This lid covers the high-voltage switchgear of a charging robot, so it must need a tool to open and must warn whoever looks in. The box under it is an earthed sheet steel wall, 620 x 480 mm outside, with its top edge level; four captive M5 threads sit in the long sides, 240 mm either side of the middle and 12 mm below that edge, and the wiring stays 9 mm below it. Bent sheet of this size may be a few tenths out, and so may the paint. It is taken off for service only, lies in dry air, and is made 150 times a year.

A shallow pan that slips over the wall keeps fingers and dropped screws out, and puts the fixing screws in its sides, where they don't point at live parts. I make it from 1.5 mm DC01, laser cut with four bends. Orange powder coat marks it as high voltage, but colour alone doesn't warn someone who doesn't know the code. So a yellow triangle with a black flash (ISO 7010 W012), 100 mm a side, is stuck on the middle of its top after coating.

Painted all over, the lid would have no sure bond to earth, for paint would part it from its screws and from the wall. So a ring 12 mm across is masked round each screw hole on the outside before coating. The head of a zinc-plated M5 button screw, 9.5 mm across, then seats on bare steel, and the 1.25 mm left bare round it can stay so in dry air. I ask the wall's designer to keep its four M5 threads free of paint as well, so that the screws tie the lid to the earthed wall.

The skirt stands 0.6 mm off the wall on every side, which makes the lid 624.2 x 484.2 mm outside. That takes up the bends' scatter and two coats of paint. The top's inner face clears the wall's edge by 1.5 mm, so the screws locate the lid and it can't rock on an uneven seam.

The skirt is 24 mm deep overall. Its four 5.5 mm holes lie 15 mm under the top, level with the threads and 9 mm above the skirt's edge. The corners are left open by a few millimetres: no welding, and nothing to grind before coating.

CAD program (build123d, mm):

```python
"""Box lid, as it lies on the box: z = 0 is the foot of the box's wall, and the wall's top edge is at z = BOX_H."""

from build123d import *

def grid(xs, ys, z=0):
    return [(x, y, z) for x in xs for y in ys]


def pair(half, middle=0):
    return middle - half, middle + half


Y = Vector(0, 1, 0)
Z = Vector(0, 0, 1)
ON_BASE = (Align.CENTER, Align.CENTER, Align.MIN)
CLEAR = {3: 3.4, 4: 4.5, 5: 5.5, 6: 6.6, 8: 9, 10: 11, 12: 13}  # clearance holes
LID_GAP = 0.6
BOX_L = 620
BOX_W = 480
BOX_H = 130
BOX_T = 1.5
BOX_LID = 24
BOX_SCREW_X = 240


def at(point, up=Z, along=None):
    """A place with its z axis along up and its x axis along along."""
    return Location(Plane(point, x_dir=along, z_dir=up))


def holes(d, starts, way, depth, mode=Mode.SUBTRACT):
    """Round holes in the part that is being built."""
    with Locations(*[at(start, way) for start in starts]):
        Cylinder(d / 2, depth, align=ON_BASE, mode=mode)


def outline(corners, plane=Plane.XY):
    """A sketch through corners (x, y) or (x, y, radius)."""
    with BuildSketch(plane) as sketch:
        Polygon(*[corner[:2] for corner in corners], align=None)
        for x, y, *radius in corners:
            if radius:
                fillet(sketch.vertices().sort_by_distance((x, y, 0))[0], radius[0])
    return sketch.sketch


def folded(line, t, radii=None, plane=Plane.XY):
    """The section of a strip of thickness t that is bent along this middle line; radii are inside, t if left out."""
    points = [Vector(*p) for p in line]
    ways = [(b - a).normalized() for a, b in zip(points, points[1:])]
    sides = [[], []]
    for k, point in enumerate(points):
        before, after = ways[max(k - 1, 0)], ways[min(k, len(ways) - 1)]
        mitre = Z.cross(before + after) / (1 + before.dot(after)) * t / 2
        turn = before.cross(after).Z
        for side, sign in zip(sides, (1, -1)):
            radius = [(radii[k - 1] if radii else t) + (t if turn * sign < 0 else 0)] if abs(turn) > 0.01 else []
            side.append((*tuple(point + mitre * sign)[:2], *radius))
    return outline(sides[0] + sides[1][::-1], plane)


def pan(length, width, depth, t, z=0, way=1):
    """A sheet with its outer face at z and four flanges that stand along way, in the part that is being built."""
    for plane, span, run in ((Plane.XZ, length, width), (Plane.YZ, width, length)):
        edge, bottom, rim = (span - t) / 2, z + way * t / 2, z + way * depth
        extrude(folded([(-edge, rim), (-edge, bottom), (edge, bottom), (edge, rim)], t, plane=plane), run / 2 - 2 * t, both=True)


with BuildPart() as lid:
    grow = 2 * (BOX_T + LID_GAP)
    pan(BOX_L + grow, BOX_W + grow, BOX_LID, BOX_T, BOX_H + 2 * BOX_T, -1)  # the warning triangle on its top is not drawn
    holes(CLEAR[5], grid(pair(BOX_SCREW_X), [-BOX_W], BOX_H - BOX_LID / 2), Y, 2 * BOX_W)  # masked 12 across on the outside, to earth the lid

result = lid.part
```
